- One cover for two controls of a pool cleaner: it passes a finger's push to a power button and keeps dirt out of a charge socket that the owner opens.
- Datum: top of the sealed neck; nose to −y.
- Button at y −25.5: rim 14 mm across and 1.5 high, key top at 1.8, travel 1.5 mm, 6 N.
- Socket at y −42: flange 10 mm across and 2 high, bore 5.6 mm, with a 2 mm centre pin up to z 1.
- Rigid deck above, from z 2.0 to 4.5. Its opening is 19.8 mm wide from y −56.1 to −23.5, then narrows to about 6 mm at −12.
- At 3 m depth, 0.3 bar must not press the button.
- The socket's cover swings 90° and stays shut in use.
- Chlorinated water, sun. 40,000 a year.

Depth decides the inside. Water at 0.3 bar on a dry hollow 14.4 mm across would push with 0.03 x 163 = 4.9 N, close to the button's 6 N. A small channel therefore floods the hollow, and the pressures on the skin balance. On the sealed key, 9 mm across, the water still pushes with 0.03 x 64 = 1.9 N, well short of 6 N.

Pressed silicone makes skin, hinge and plug in one piece. The skin over the button is 1.2 mm thick, with a 6 mm plunger that ends 0.2 mm above the key. A flange 2.3 mm thick fills the 2.0 mm gap under the deck and is trapped there without glue.

Grooves from both sides leave a hinge 1.1 mm thick in front of the button. The cover's hollow bung is 6.2 mm across, so it grips the 5.6 mm bore. The centre pin sets the bung's hole: rubber keeps its volume, and the squeeze displaces 0.785 x (6.2² − 5.6²) = 5.6 mm² of section. A 2.4 mm hole offers only 4.5 and would close on the 2 mm pin, so the cover would go in hard and might creep out. The hole is therefore 3.5 mm across: of its 9.6 mm² the squeeze leaves 4.0, about 2.3 mm across, which clears the pin. Two side beads snap 0.6 mm under the deck. The pad stands 1 mm above the deck, where a finger can find it.

The model, in build123d:

```python
"""Button pad."""

from build123d import *

DECK_TOP = 148
DECK_T = 2.5
PAD_TOP, PAD_HINGE, PAD_PLAY = 149, -34.5, 0.6
PAD = [(9.3, -54), (9.3, -23.5), (2.5, -12.7)]
BUNG, COVER_BEAD = 4, 0.6  # how deep the port cover plugs the socket, and how far it snaps under the deck
NECK_TOP = 143.5
JACK_Y = -42
BUTTON_Y = -25.5
CENTRE = [(0, 0)]


def inset(line, by, up=0.0, z=None, like=None):
    """A line moved inward in plan, and up or to the height z."""
    like, out = like or line, []
    for k, p in enumerate(line):
        a, b = (Vector(u.Y - v.Y, v.X - u.X).normalized() for u, v in ((like[k - 1], like[k]), (like[k], like[(k + 1) % len(line)])))
        q = p + (a + b) * (by / (1 + a.dot(b)))
        out.append(Vector(q.X, q.Y, p.Z + up if z is None else z))
    return out


def mirrored(half):
    return half + [(-x, y) for x, y in half[::-1]]


def rod(d, start, end, places=CENTRE, mode=Mode.ADD):
    with Locations(*[(x, y, (start + end) / 2) for x, y in places]):
        Cylinder(d / 2, abs(end - start), mode=mode)


def hole(d, start, end, places=CENTRE):
    rod(d, start, end, places, Mode.SUBTRACT)


def shape(points, r=0, grow=0, at=Plane.XY):
    """A polygon with rounded corners (one radius, or one for each), grown or shrunk all round."""
    points = [(p.X, p.Y) for p in inset([Vector(p) for p in points], -grow)]
    with BuildSketch(at) as sketch:
        Polygon(*points, align=None)
        for corner, radius in zip(points, r if isinstance(r, list) else [r] * len(points)):
            if radius:
                fillet(sketch.vertices().sort_by_distance(corner)[0], radius)
    return sketch.sketch


def turned(points):
    """The solid of this (radius, z) profile."""
    with BuildPart() as solid:
        with BuildSketch(Plane.XZ):
            Polygon(*points, align=None)
        revolve(axis=Axis.Z)
    return solid.part


height = PAD_TOP - NECK_TOP
with BuildPart() as pad:
    extrude(shape(mirrored(PAD), [3.5, 2.5, 0, 0, 2.5, 3.5]), height)
    chamfer(pad.faces().sort_by(Axis.Z)[-1].edges(), 0.4)
    with Locations((0, BUTTON_Y + 0.5, 0)):  # flange, squeezed under the deck
        Box(25, 17, DECK_TOP - DECK_T - NECK_TOP + 0.3, align=(Align.CENTER, Align.CENTER, Align.MIN))
    with Locations((0, PAD_HINGE, height)):  # the port cover hinges at this groove
        Box(30, 0.8, 1, mode=Mode.SUBTRACT)
    with Locations((0, PAD_HINGE - 0.5, 0)):
        Box(30, 2, 2 * (height - 1.6), mode=Mode.SUBTRACT)
    hole(14.4, 0, height - 1.2, [(0, BUTTON_Y)])
    rod(6, 2, height - 1, [(0, BUTTON_Y)])
    with Locations((0, PAD_HINGE + 1.5, 0)):  # lets water in behind the button's skin, so that depth can't press it
        Box(2, 4, 2, mode=Mode.SUBTRACT)
    hole(10.4, 0, 2.05, [(0, JACK_Y)])
    with Locations((0, JACK_Y, 2)):  # bung for the socket's mouth, its hole clear of the pin even when squeezed; with the beads it holds the cover by about 3 N
        add(turned([(1.75, 0.5), (1.75, -BUNG), (2.6, -BUNG), (3.1, 0.6 - BUNG), (3.1, 0.5)]))
    with BuildSketch(Plane.XZ.offset(-PAD[0][1] - 4)):  # beads that snap under the deck
        reach, under_deck = PAD[0][0] + PAD_PLAY + COVER_BEAD, DECK_TOP - DECK_T - NECK_TOP
        Polygon(*mirrored([(PAD[0][0], 0), (reach, 0.8), (reach, under_deck - 0.6), (PAD[0][0] + PAD_PLAY, under_deck - 0.1), (PAD[0][0], under_deck - 0.1)]), align=None)
        Rectangle(2 * PAD[0][0] - 4, 10, mode=Mode.SUBTRACT)
    extrude(amount=-8)

result = pad.part
```
